A sprung probe touches one end of this part each time a robot picks up a tool; a lead is soldered to the other end for good.

- Carries 3 A at 24 V, for 5 million touches in workshop air.
- Sits in an insulating plate 3 mm thick: a 2 mm hole with a 2.9 mm seat, 0.8 mm deep, on the probe side. Its face should end flush there.
- The next contact is 4.5 mm away.
- The lead is AWG 24, 0.9 mm over its insulation, and is soldered by hand after fitting. There is about 9 mm of free height behind the plate.
- 4,500 a year.

Free-cutting brass C360 suits a small part turned in thousands: it conducts, cuts fast and solders. Gold over nickel keeps the touched face from tarnishing.

The 2.8 mm head is 0.8 mm thick, so it fills its seat flush and gives the probe a flat target, with 1.7 mm between neighbouring heads. It also stops the contact as it is pressed in. The shank is 2.02 mm with a straight knurl, which bites into the 2 mm hole and keeps the contact from turning.

Past the plate the part tapers to a 1.8 mm tail, which also leads it into the hole. At 4.4 mm overall the tail stands 1.4 mm free, enough for the iron to reach. A 1 mm cup drilled 1.8 mm deep in its end takes the stripped strands and holds them while the solder sets.

CAD program (build123d, mm):

```python
"""Contact."""

import math
from build123d import *

BODY_T = 17.5
DRILL_POINT = 118
TROUGH_FLOOR = 3
CONTACT_HEAD_D = 2.8
CONTACT_HEAD_T = 0.8
CONTACT_HOLE_D = 2
CONTACT_SHANK_D = CONTACT_HOLE_D + 0.02  # press fit with a straight knurl, whose crests are left out
CONTACT_TAIL_D, CONTACT_LEAD, CONTACT_LENGTH = 1.8, 0.4, 4.4
CUP_D, CUP_DEPTH = 1, 1.8  # solder cup
BELOW = (Align.CENTER, Align.CENTER, Align.MAX)


def tan(angle):
    return math.tan(math.radians(angle))


def point_length(d):
    """The length of a twist drill's cone."""
    return d / 2 / tan(DRILL_POINT / 2)


def drilled_hole(d, depth):
    """A blind hole that ends in the drill's point, at each current location."""
    Hole(d / 2, depth)
    with Locations((0, 0, -depth)):
        Cone(0, d / 2, point_length(d), align=BELOW, mode=Mode.SUBTRACT)


def topside(points, z=BODY_T):
    """Places at height z, here the end of the tail."""
    return Locations(*[(x, y, z) for x, y in points])


CENTRE = [(0, 0)]

head, shank, tail = CONTACT_HEAD_D / 2, CONTACT_SHANK_D / 2, CONTACT_TAIL_D / 2
with BuildPart() as contact:
    with BuildSketch(Plane.XZ):
        Polygon(
            (0, 0), (head, 0), (head, CONTACT_HEAD_T), (shank, CONTACT_HEAD_T), (shank, TROUGH_FLOOR),
            (tail, TROUGH_FLOOR + CONTACT_LEAD), (tail, CONTACT_LENGTH), (0, CONTACT_LENGTH), align=None,
        )
    revolve(axis=Axis.Z)
    with topside(CENTRE, CONTACT_LENGTH):
        drilled_hole(CUP_D, CUP_DEPTH)

result = contact.part
```
